- Closes the bottom of an oil diffusion pump's boiler and passes 1,000 W into 0.3 L of oil. Vacuum above, air below, up to about 285 °C.
- Above: a steel tube, 159 outside, 150 bore, opening to 154 at its lower end. The joint must be vacuum-tight.
- A jet stack with a ring foot, 148.4 outside, is lowered in and stands on the oil side. A 3 x 12 spring pin, 73 from the axis, stands 6 proud to aim it.
- A 6 mm rod, stud-welded to the oil side on the axis, pulls up with at most 75 N.
- Below: a flat ring heater, 140 outside and 50 bore, on three M6 weld studs on a 100 circle. A cut-out at the centre takes two M3 screws 24 apart.
- Round the outside: a 10 mm cooling tube, centred 13 above the underside, and below it a sheet-metal drip gutter, 5 above the underside.
- 400 a year.

The floor must be flat for the heater, tight, and clear of weld bead where the stack stands. A plain disc would put its weld in the corner under the foot. I turn a cup from S235 steel instead, 26 high, so the butt weld lies 16 above the oil side. The 4.5 wall also gives the cooling tube a seat.

Over the last 8 mm the bore opens from 150 to 154. That matches the tube, leaves room for the bead and leads the foot in.

The floor is 10 thick. Air pressure stresses it to only 1.24 × 0.1 × 75² / 10² = 7 MPa; the blind holes need the depth. The pin's hole goes 6 deep from above. The two M3 holes are drilled 7 deep from below, which leaves 3 mm of sound metal to the vacuum.

Heat crosses 134 cm² of heater face, so 10 mm of steel costs about 15 K.

The model, in FreeCAD:

```python
"""Boiler floor."""

import FreeCAD as App
import Part
from FreeCAD import Vector

BORE = 150
BOILER_D = 159
FLOOR_T = 10
FLOOR_RIM = 26
LEAD_IN = 8  # the bore opens toward the butt weld at the rim: room for the bead, and a lead-in for the stack
SHELL_T = 2.5
SEAM_BORE = BOILER_D - 2 * SHELL_T
KEY_D = 3
KEY_X = 73
KEY_SUNK = 6
CUTOUT_PITCH = 24
CUTOUT_TAP_H = 6
CUTOUT_DRILL_H = 7

floor = Part.makeCylinder(BOILER_D / 2, FLOOR_RIM)
floor = floor.cut(Part.makeCylinder(BORE / 2, FLOOR_RIM - FLOOR_T, Vector(0, 0, FLOOR_T)))
floor = floor.cut(Part.makeCone(BORE / 2, SEAM_BORE / 2, LEAD_IN, Vector(0, 0, FLOOR_RIM - LEAD_IN)))
floor = floor.cut(Part.makeCylinder(KEY_D / 2, KEY_SUNK, Vector(KEY_X, 0, FLOOR_T - KEY_SUNK)))
for y in (-CUTOUT_PITCH / 2, CUTOUT_PITCH / 2):
    floor = floor.cut(Part.makeCylinder(1.5, CUTOUT_TAP_H, Vector(0, y, 0)))  # M3
    floor = floor.cut(Part.makeCylinder(1.25, CUTOUT_DRILL_H, Vector(0, y, 0)))

result = floor.removeSplitter()
Part.show(result)
```
